Two tension springs pull a breaker's contacts open, and this pin joins them to the lug that turns with the contacts. The lug is 20 thick and has a bore of 7.92; its middle is the datum. The springs lie 22.5 to either side, with coils 24 in outside diameter and hooks of 3.2 wire. Each pulls with about 105 N when the breaker is open and 360 N when it is closed. At the end of opening the lug is stopped hard, and the hooks may jump; they must neither wander along the pin nor come off it. One pin goes into each of 300 breakers a year.

A single straight pin through the lug carries both springs. Ground to 7.95 over its length, it is 0.03 over the bore and stays put as a press fit, with no shoulder or screw.

Each hook lies in a groove, 3.7 wide and 6.8 in diameter, centred 22.5 from the middle, which stops it wandering. A jolt could still lift it out, so a spring clip outside each hook, in a groove 35 from the middle, bars the way off. The pin is 76 long.

At the lug's face the closed spring bends it with 360 x 12.5 = 4.5 N m, or 4500 / 49 = 91 MPa. In 42CrMo4 that leaves a wide reserve for the shocks. The grooves are turned in bright bar, and the pin is ground centreless and blackened.

The model, in CadQuery:

```python
"""Spring pin. Its middle is pressed into the lug; its clips keep the hooks on when the lug is stopped hard."""

import cadquery as cq

RUN = 0.05
END_PLAY = 0.3
SHAFT_D = 8
OPENING_SPRING_X, SPRING_PIN_GRIP = 22.5, 70
OPENING_SPRING_WIRE = 3.2
CLIP = {8: (6, 12, 0.7)}  # groove, outside, thickness
PIN_TAIL = 2

d = SHAFT_D
x = OPENING_SPRING_X
groove, _, thickness = CLIP[d]
width = OPENING_SPRING_WIRE + 0.5
reach = (SPRING_PIN_GRIP + END_PLAY) / 2

# half a pin, from its middle, with a groove at x for a spring's hook
pin = (
    cq.Workplane("XY")
    .circle((d - RUN) / 2).extrude(x - width / 2)
    .faces(">Z").workplane().circle((d - 1.2) / 2).extrude(width)
    .faces(">Z").workplane().circle((d - RUN) / 2).extrude(reach - x - width / 2)
)

# the pin's end that takes a DIN 6799 clip
pin = (
    pin.faces(">Z").workplane().circle(groove / 2).extrude(thickness + RUN)
    .faces(">Z").workplane().circle((d - RUN) / 2).extrude(PIN_TAIL)
    .faces(">Z").edges().chamfer(0.5)
)

result = pin.mirror("XY", union=True)
```
